Two carbon tubes, 5 mm in diameter and 525 mm between their end bolts, brace a model helicopter's tail boom, and they need a tie about 194 mm from the front bolts to keep them from bowing towards or away from each other. There the tubes are 57 mm apart, centre to centre, and each leans inward by 1.5 degrees toward the tail. The tie will be glued on, must also hold the end of a 0.8 mm aerial wire midway, and sees only vibration, at about 37 Hz from the main rotor's turning, 73 Hz from its two blades and 161 Hz from the tail rotor; 300 a year.

The tie carries almost no load, so it should be light and should not shield the aerial. That rules out metal and carbon. I rout it from 6 mm PA6 sheet as a plain bar with round ends, 67 mm long and 10 mm wide.

The holes are 5.3 mm and go straight through. Over 6 mm of thickness a tube leaning by 1.5 degrees shifts only 0.15 mm, so it passes without an angled drilling, and the rest of the play holds the glue. The thickness gives the joint length along the tube, and 2.3 mm of nylon remains beside each hole.

A 2 mm hole in the middle takes the aerial's end. The 0.8 mm wire has 1.2 mm of play there and would slip out, so the hole is filled with glue round it.

CAD program (build123d, mm):

```python
"""Strut bridge."""

from build123d import *

SHEET = 2
LOWER_IN = 30
LOWER_OUT = LOWER_IN + SHEET
BOOM_Z = 277
BOOM_STRUT_FOOT = (65, 113)
STABILISER_X = 573
SADDLE_HALF = 18.5
STRUT_D = 5
STRUT_HEAD = (-6.5, -8)
STRUT_TONGUE = 3
BRIDGE_X = 250
SUB = Mode.SUBTRACT
STRUT_FOOT = Vector(BOOM_STRUT_FOOT[0], LOWER_OUT + STRUT_TONGUE / 2, BOOM_STRUT_FOOT[1])
STRUT_TOP = Vector(STABILISER_X + STRUT_HEAD[0], SADDLE_HALF + STRUT_TONGUE / 2, BOOM_Z + STRUT_HEAD[1])
STRUT_WAY = (STRUT_TOP - STRUT_FOOT).normalized()
BRIDGE = STRUT_FOOT + STRUT_WAY * ((BRIDGE_X - STRUT_FOOT.X) / STRUT_WAY.X)

with BuildPart() as bridge:
    with BuildSketch():
        SlotCenterToCenter(2 * BRIDGE.Y, 10)
        with GridLocations(2 * BRIDGE.Y, 0, 2, 1):
            Circle(STRUT_D / 2 + 0.15, mode=SUB)
        Circle(1, mode=SUB)      # for the aerial
    extrude(amount=3, both=True)

result = bridge.part
```
